Position switches must reach out over a fixed guard to read flags on a turning table. Design the arm that carries them; one per machine, 30 a year.

Distances are in front of the table's axis, x to the right, heights from the floor. The arm lies on a post, 100 x 60 mm, centred at 815 with its top at 630. Four M8 screws pass down through both at x = ±38, 798 and 832. The guard below ends at 970 and is 620 high. Flag posts sweep past at radius 1,052.

The switch block stands on a plinth with its front at 1,020, held from below by M6 screws at x = ±15, 1,007.5. Two sheet covers need M6 threads at x = 34 and 48, 942, and at x = 20 and 45, 895. The switching gap is 2 mm, so a 500 N knock at the tip must not shift it noticeably.

The arm overhangs its post by 175 mm, and stiffness sets its thickness. At 20 x 110 mm, 500 N at the tip bends it about 0.06 mm at 12 MPa. That is little beside a 2 mm gap.

S235 plate is laser-cut, then drilled and tapped; no bend or weld can pull the switches out of place. Its underside at 630 clears the guard by 10 mm. The front edge ends at 1,020, flush with the plinth, and stays more than 25 mm inside the flag posts' path. The front right corner is cut off 10 mm.

Holes are 9 mm for the post's screws and 6.6 mm for the block's. The four cover screws get M6 threads through the full 20 mm, so no nuts are needed over the guard. On the left the front end widens into a lobe out to x = -105, rounded with 25 mm radii.

CAD program (build123d, mm):

```python
"""Switch arm. The table's axis is at x = y = 0, with the front toward -Y; z = 0 is the arm's underside, 630 above the floor."""

from build123d import *

CLEAR = {4: 4.5, 5: 5.5, 6: 6.6, 8: 9, 10: 11, 12: 13.5, 16: 17.5, 20: 22}  # ISO 273 medium
POST_Y = -815
POST_HOLES = (38, 17)
ARM_T = 20
ARM_W = 110
ARM_Y = (-1020, -785)
ARM_R = 25
ARM_LOBE = (-105, -955, -900)
PLINTH_CORNER = 10
BLOCK_T = 25
BLOCK_HOLES = (-15, 15)
BLOCK_Y = ARM_Y[0] + BLOCK_T / 2
FENDER_Y = -968
FENDER_HOLES = (34, 48)
HOOD_Y = -925
HOOD_HOLES = (20, 45)
FENDER_HOLE_Y = FENDER_Y + 26
HOOD_HOLE_Y = HOOD_Y + 30


def both(points):
    return [(way * x, y) for way in (1, -1) for x, y in points]


POST_PATTERN = both([(POST_HOLES[0], way * POST_HOLES[1]) for way in (1, -1)])
POST_SCREWS = [(x, POST_Y + y) for x, y in POST_PATTERN]
BLOCK_SCREWS = [(x, BLOCK_Y) for x in BLOCK_HOLES]
ARM_HOOD_HOLES, ARM_FENDER_HOLES = [(x, HOOD_HOLE_Y) for x in HOOD_HOLES], [(x, FENDER_HOLE_Y) for x in FENDER_HOLES]

half, (front, back), (edge, lobe, neck) = ARM_W / 2, ARM_Y, ARM_LOBE
with BuildPart() as p:
    with BuildSketch() as s:
        Polygon((edge, front), (half - PLINTH_CORNER, front), (half, front + PLINTH_CORNER), (half, back), (-half, back), (-half, neck), (edge, lobe), align=None)
        fillet(s.vertices().filter_by(lambda v: v.X < 0 and v.Y < back - 1), ARM_R)
    extrude(amount=ARM_T)
    for size, places in ((CLEAR[8], POST_SCREWS), (CLEAR[6], BLOCK_SCREWS), (6, ARM_HOOD_HOLES + ARM_FENDER_HOLES)):
        with Locations(*places):
            Hole(size / 2)

result = p.part
```
